Design the seal between a robot wrist's housing and its rear cap. It keeps disinfectant and spills away from the electronics inside.

- The housing is a round tube end, 75 mm outside with a 3.5 mm wall, cut 8° off square. The seal lies on that slanted face.
- The cap's edge is parallel to the face. Measured square to the axis, it runs from 72 to 78 mm in diameter.
- Hard stops hold the cap's edge 1.35 mm from the housing's face.
- Three M3 screws close the cap, so the seal must give way easily.
- Nothing may stick out past the housing.
- The cap is opened for service and closed again on the same seal.
- Three go into each robot, 180 a year.

The stops fix the gap, so the seal needs a soft material with enough height to fill it. Closed-cell foam 2 mm thick is squeezed to 1.35 mm, about a third, which three small screws manage easily. Open-cell foam would soak up disinfectant and pass it inward.

A round tube cut 8° off square has an oval end, longer by 1/cos 8°, or 1%. The ring follows it: 75.7 by 75 mm outside. A round ring would fall 0.4 mm short at each end of the long axis.

The ring is 3 mm wide. It starts flush with the housing's outside and stops 0.5 mm short of the inner edge, so it does not hang into the electronics. The cap presses on the outer 1.5 mm, and the rest lies free on the rim. It is laser cut from sheet, which needs no cutting die.

CAD program (FreeCAD, mm):

```python
"""Small gasket."""

import math

import FreeCAD as App
import Part
from FreeCAD import Vector

barrel = 75  # housing, outside
slant = 8
GASKET = 2

stretch = 1 / math.cos(math.radians(slant))


def ellipse(x_radius, y_radius):
    edge = Part.Ellipse(Vector(0, 0, 0), x_radius, y_radius).toShape()
    return Part.Face(Part.Wire([edge]))


outer = ellipse(barrel / 2 * stretch, barrel / 2).extrude(Vector(0, 0, GASKET))
inner = ellipse((barrel / 2 - 3) * stretch, barrel / 2 - 3).extrude(Vector(0, 0, GASKET))

result = outer.cut(inner)
Part.show(result)
```
